- Mounts a bought three-jaw chuck on a spindle, so that both come off together for cleaning.
- Two in each product, 600 a year.
- Datum: the chuck's back face, z = 0, with the spindle at negative z.
- Chuck: 70 mm across, recess 48 H7 x 3 mm deep, three M5 threads 8 mm deep on a 58 mm circle.
- Spindle nose: 21.98 mm across, ending at z = 2.5. Its 32 mm collar faces forward at z = -9. Two conical dimples at z = -4.8, 120 degrees apart.
- A fixed face lies behind at z = -12, and a fixed deck 38 mm below the axis.
- Torque 7.2 N m about the axis; a chuck key adds 15 N m about a radial line.
- The work must run true within 0.1 mm.
- Surroundings: sparks and metal dust.

Running true depends on four surfaces: bore, spigot, front face and the collar's seat. The first three are turned in one chucking from C45; the seat, cut from behind, must be square to them. The spigot is 47.99 mm across and 2.5 mm high, so it stops short of the 3 mm recess and the chuck seats on its face.

The flange is 70 mm across and 10 mm thick, 2 mm clear of the fixed face. M5 x 12 screws enter from behind in counterbores 5.4 mm deep. That hides their heads by 0.4 mm and gives 12 - 4.6 = 7.4 mm of thread. At 5 kN a screw, friction holds 3 x 5,000 x 0.1 x 0.029 = 43.5 N m, against 7.2. The counterbores leave just 1 mm to the rim, and 0.5 mm at its chamfer.

A recess 33 mm across and 1 mm deep receives the collar. Two radial M6 threads at z = -4.5 take cone-point screws. They sit 0.3 mm ahead of the dimples, so tightening them draws the plate on to the collar.

CAD program (FreeCAD, mm):

```python
"""Back plate."""

import math
import FreeCAD as App
import Part
from FreeCAD import Vector

CLEAR = {3: 3.4, 4: 4.5, 5: 5.5, 6: 6.6}
CBORE = {4: 8, 5: 10, 6: 11}
LEAD_IN = 0.5
CHUCK_D = 70
REGISTER_D, REGISTER_DEEP = 48, 3  # its centring recess, H7
CHUCK_SCREW_R, CHUCK_SCREW_ANGLE = 29, -18  # its three tapped holes
CHUCK_THREAD = 5
PINION_ANGLES = (0, 120, 240)
FLANGE_T = 10
SPIGOT_H, SPIGOT_UNDER, FLANGE_SINK = REGISTER_DEEP - 0.5, 0.01, 5.4  # the spigot is h7, for the chuck's H7 recess
NOSE_D = 22
NOSE_RECESS = (33, 1)
NOSE_SCREW_Z, NOSE_SCREW_ANGLES, NOSE_SCREW = -4.5, (62, 182), (6, 25)  # two cone-point screws in its rim hold it


def polar(r, angle):
    return r * math.cos(math.radians(angle)), r * math.sin(math.radians(angle))


def hole(d, depth, origin, direction):
    """A hole that goes from origin along direction."""
    return Part.makeCylinder(d / 2, depth, origin, direction)


def counterbored(d, sink, depth, origin, direction):
    return hole(CBORE[d], sink, origin, direction).fuse(hole(CLEAR[d], depth, origin, direction))


def half_section(points):
    """The half section of a turned piece, from (radius, z)."""
    corners = [Vector(x, 0, z) for x, z in points]
    return Part.Face(Part.makePolygon(corners + corners[:1]))


SPIGOT_D, NOSE_Z = REGISTER_D - SPIGOT_UNDER, NOSE_RECESS[1] - FLANGE_T
CHUCK_BOLTS = [polar(CHUCK_SCREW_R, a + CHUCK_SCREW_ANGLE) for a in PINION_ANGLES]

r, spigot, bore, recess, c = CHUCK_D / 2, SPIGOT_D / 2, NOSE_D / 2, NOSE_RECESS[0] / 2, LEAD_IN
plate = half_section([(bore, SPIGOT_H - c), (bore + c, SPIGOT_H), (spigot - c, SPIGOT_H), (spigot, SPIGOT_H - c), (spigot, 0), (r - c, 0), (r, -c), (r, c - FLANGE_T), (r - c, -FLANGE_T),
                      (recess, -FLANGE_T), (recess, NOSE_Z), (bore + c, NOSE_Z), (bore, NOSE_Z + c)]).revolve(Vector(0, 0, 0), Vector(0, 0, 1), 360)
for x, y in CHUCK_BOLTS:
    plate = plate.cut(counterbored(CHUCK_THREAD, FLANGE_SINK, FLANGE_T, Vector(x, y, -FLANGE_T), Vector(0, 0, 1)))
for a in NOSE_SCREW_ANGLES:
    x, y = polar(r, a)
    plate = plate.cut(hole(NOSE_SCREW[0], r, Vector(x, y, NOSE_SCREW_Z), Vector(-x, -y, 0)))

result = plate.removeSplitter()
Part.show(result)
```
